- Front half of the silver trim that closes a robot's torso round the neck. It is fixed to the torso's front shell and must come off forward with it, while head and arms stay on.
- Datum: floor, below the shoulder axis; x left, y back, z up (mm).
- Shell's outside: half width 178 and front y -66 at z 1,195; 156 and -59 at z 1,218. It ends, open, at z 1,220.
- Below the trim runs a light strip, 12 high. Its lower edge is at z 1,183 in the middle and rises 22 in an arc to x ±172.
- The rear half of the trim meets it at y 0.
- Neck: a 30 mm tube on the axis x 0, y 5. A gear hub, 44 mm across, reaches z 1,221. A turning cover, 72 mm across, starts at z 1,246.
- Only hands touch it. 300 a year.

Half a trim is what lets the shell leave forward: a closed ring would be trapped by the neck. The part is about 325 mm wide and curved both ways, which suits injection moulding in ABS, with a 2.5 mm wall and silver paint.

Its inside follows the shell with 0.25 mm for the bond, so no screws are needed. Above the shell's open end it runs on as a dome to z 1,243. That leaves 3 mm under the turning cover and 19.5 mm over the gear hub.

The lower edge is an arc parallel to the light strip, 12 mm above the strip's own lower edge, so that the strip fills the space below it.

At the neck the trim has its part of a 40 mm hole, 5 mm clear of the tube all round. The rear edge stops 0.3 mm short of y 0 for an even seam.

CAD program (build123d, mm):

```python
"""Shoulder cap front. Each half is bonded to its torso shell, so that a shell comes off with head and arms in place."""

import math
from bisect import bisect
from functools import cache
from itertools import accumulate
from build123d import *

MOULDED_WALL = 2.5
LEAN = 0.05
BASE_ROWS = [
    (25, 274, -307, 226, 60, 4.7, 3.3, 0.11, -0.08),
    (110, 269.5, -302.5, 221.5, 60, 4.7, 3.3, 0.11, -0.08),
    (165, 264, -297, 217, 58, 4.5, 3.3, 0.11, -0.08),
    (255, 243, -271, 204, 50, 3.7, 3.3, 0.10, -0.07),
    (320, 221, -242, 186, 35, 3.2, 3.3, 0.08, -0.05),
    (354, 205, -225, 160, 18, 3, 3.4, 0.06, 0),
    (373, 187, -213, 127, 0, 3, 3.5, 0.05, 0.05),
    (381, 178, -208, 111, -6, 3, 3.5, 0.05, 0.06),
]
TORSO_ROWS = [
    (360, 188, -214, 128, 3, 3.5),
    (384, 188, -214, 128, 3, 3.5),
    (420, 181, -202, 124, 3.5, 3.6),
    (470, 181, -188, 125, 4.6, 3.7),
    (580, 193, -168, 130, 4.8, 3.8),
    (780, 202, -136, 130, 4.6, 3.8),
    (1030, 204, -95, 130, 4.2, 3.7),
    (1110, 202, -82, 112, 3.8, 3),
    (1160, 194, -75, 94, 3.3, 2.6),
    (1195, 178, -66, 79, 2.7, 2.4),
    (1218, 156, -59, 68, 2.3, 2.2),
    (1232, 120, -53, 59, 2, 2.1),
    (1241, 62, -44, 50, 2, 2),
    (1244, 36, -39, 45, 2, 2),
]
TORSO_SEAM_GAP = 0.6
CAP_TOP = 1243
CAP_BOND = 0.25
COLLAR_Z, COLLAR_RISE, COLLAR_X = 1183, 22, 172  # the light's lower edge at the middle, and how far it rises by the shoulders
COLLAR_LIGHT = 12
ARM_ROWS = [
    (796, 252, 226, -19, 16, 2.4),
    (802, 262, 217, -33, 26, 2.8),
    (822, 269, 211, -43, 33, 3.2),
    (890, 272, 210, -45, 35, 3.4),
    (990, 275, 210, -44, 38, 3.3),
    (1100, 281, 210, -40, 42, 3),
    (1160, 282, 204, -38, 43, 2.9),
    (1200, 279, 188, -36, 42, 2.9),
    (1225, 270, 170, -32, 37, 2.9),
    (1236, 253, 174, -24, 27, 2.7),
    (1240, 234, 188, -15, 15, 2.4),
]
NECK_Y = 5
CAP_HOLE = 40


def row_at(rows, s):
    """The row at s (0 to 1), on curves that pass through the given rows and never overshoot them."""
    steps = [math.hypot(b[0] - a[0], max(abs(v - u) for u, v in zip(a[1:4], b[1:4]))) for a, b in zip(rows, rows[1:])]
    rates = [[(v - u) / h for u, v in zip(a, b)] for a, b, h in zip(rows, rows[1:], steps)]
    slopes = [rates[0], *([2 * p * q / (p + q) if p * q > 0 else 0 for p, q in zip(a, b)] for a, b in zip(rates, rates[1:])), rates[-1]]
    run = [0, *accumulate(steps)]
    k = min(bisect(run, s * run[-1]), len(steps)) - 1
    t, h = (s * run[-1] - run[k]) / steps[k], steps[k]
    return [(1 + 2 * t) * (1 - t) ** 2 * a + t * (1 - t) ** 2 * h * p + t * t * (3 - 2 * t) * b + t * t * (t - 1) * h * q
            for a, b, p, q in zip(rows[k], rows[k + 1], slopes[k], slopes[k + 1])]


def station(rows, level):
    """The s at which the rows reach that level."""
    low, high = 0, 1
    for _ in range(30):
        middle = (low + high) / 2
        low, high = (middle, high) if row_at(rows, middle)[0] < level else (low, middle)
    return high


def arch(half, depth, n, lean, count):
    """Evenly spaced points (across, out) on half an outline, counter-clockwise. The flanks lean in by lean."""
    fine = []
    for k in range(241):
        c, s = math.cos(k * math.pi / 240), math.sin(k * math.pi / 240)
        r = (abs(c) ** n + abs(s) ** n) ** (-1 / n)
        fine.append((math.copysign(r, depth) * c * (half - lean * abs(depth) * r * s), r * s * depth))
    run = [0, *accumulate(math.dist(a, b) for a, b in zip(fine, fine[1:]))]
    spots = [(min(bisect(run, s := run[-1] * k / count), 240), s) for k in range(count + 1)]
    return [tuple(a + (b - a) * (s - run[i - 1]) / (run[i] - run[i - 1]) for a, b in zip(fine[i - 1], fine[i])) for i, s in spots]


def base_outline(row, side):
    z, half, front, back, mid, n_front, n_back, lean_front, lean_back = row
    bow, stern = arch(half, front - mid, n_front, lean_front, 26), arch(half, back - mid, n_back, lean_back, 20)
    return [Vector(x, mid + y, z) for x, y in (bow if side else bow[:-1] + stern[:-1])]


def torso_outline(row, side):
    z, half, front, back, n_front, n_back = row
    halves = {-1: arch(half, front, n_front, LEAN, 26), 1: arch(half, back, n_back, LEAN, 22)}
    return [Vector(x, y, z) for x, y in (halves[side] if side else halves[-1][:-1] + halves[1][:-1])]


def arm_outline(row, side):
    z, outer, inner, front, back, n = row
    return [Vector((outer + inner) / 2 + x, y, z) for x, y in arch((outer - inner) / 2, front if side < 0 else back, n, LEAN, 16)]


SKINS = {"base": (BASE_ROWS, base_outline), "torso": (TORSO_ROWS, torso_outline), "arm": (ARM_ROWS, arm_outline)}


def ring(name, s, grow=0, side=0):
    """The points of a section, moved within its plane so that the surface grows by that much."""
    rows, outline = SKINS[name]
    here, further, points = outline(row_at(rows, s), side), outline(row_at(rows, s + 1e-4), side), []
    for i, point in enumerate(here):
        rim = side and i in (0, len(here) - 1)
        along = (here[1] - point if i == 0 else point - here[-2]) if rim else here[(i + 1) % len(here)] - here[i - 1]
        normal = along.cross(further[i] - point).normalized()
        way = Vector(normal.X, 0 if rim else normal.Y, 0)
        points.append(point + way * (grow / way.dot(way)))
    return points


@cache
def skin(name, start, end, grow=0, side=0, count=20, pinch=0):
    """A smooth solid between two levels, grown by that much. side: -1 the front half, 1 the back half, 0 all. pinch drafts its ends."""
    first, last = (station(SKINS[name][0], level) for level in (start, end))
    sections = []
    for k in range(count):
        share = k / (count - 1)
        points = [p + Vector(0, 0, pinch * abs(p.Y) * (1 - 2 * share)) for p in ring(name, first + (last - first) * share, grow, side)]
        curve = Edge.make_spline(points, periodic=not side, parameters=list(range(len(points) + (not side))))
        sections.append(Wire([curve, Edge.make_line(points[-1], points[0])] if side else [curve]))
    return Solid.make_loft(sections)


def slab(x, y, z):
    """A block between two values on each axis."""
    (x0, x1), (y0, y1), (z0, z1) = sorted(x), sorted(y), sorted(z)
    return Solid.make_box(x1 - x0, y1 - y0, z1 - z0, Plane((x0, y0, z0)))


def cone(d, height, draft, at=(0, 0, 0), way=(0, 0, 1)):
    """A boss or core pin that narrows along way."""
    return Solid.make_cone(d / 2, d / 2 - height * math.tan(math.radians(draft)), height, Plane(origin=at, z_dir=way))


def over_collar_line(lift=0):
    """All that lies above the collar's line, which dips like a necklace before and behind."""
    radius = (COLLAR_X ** 2 + COLLAR_RISE ** 2) / (2 * COLLAR_RISE)
    return Solid.make_cylinder(radius, 400, Plane(origin=(0, -200, COLLAR_Z + lift + radius), x_dir=(0, 0, 1), z_dir=(0, 1, 0)))


def shoulder_skin(grow, top):
    return skin("torso", COLLAR_Z - 8, top, grow, count=16)


def cap_blank(side):
    with BuildPart() as part:
        add(shoulder_skin(CAP_BOND + MOULDED_WALL, CAP_TOP))
        add(over_collar_line(COLLAR_LIGHT), mode=Mode.INTERSECT)
        add(slab((-300, 300), (side * TORSO_SEAM_GAP / 2, side * 300), (1100, 1300)), mode=Mode.INTERSECT)
    return part.part


def cap_room():
    return shoulder_skin(CAP_BOND, CAP_TOP - MOULDED_WALL)


def cap_pin():
    return cone(CAP_HOLE, MOULDED_WALL, 1, (0, NECK_Y, CAP_TOP - MOULDED_WALL))


side = -1

with BuildPart() as part:
    add(cap_blank(side))
    add([cap_room(), cap_pin()], mode=Mode.SUBTRACT)

result = part.part
```
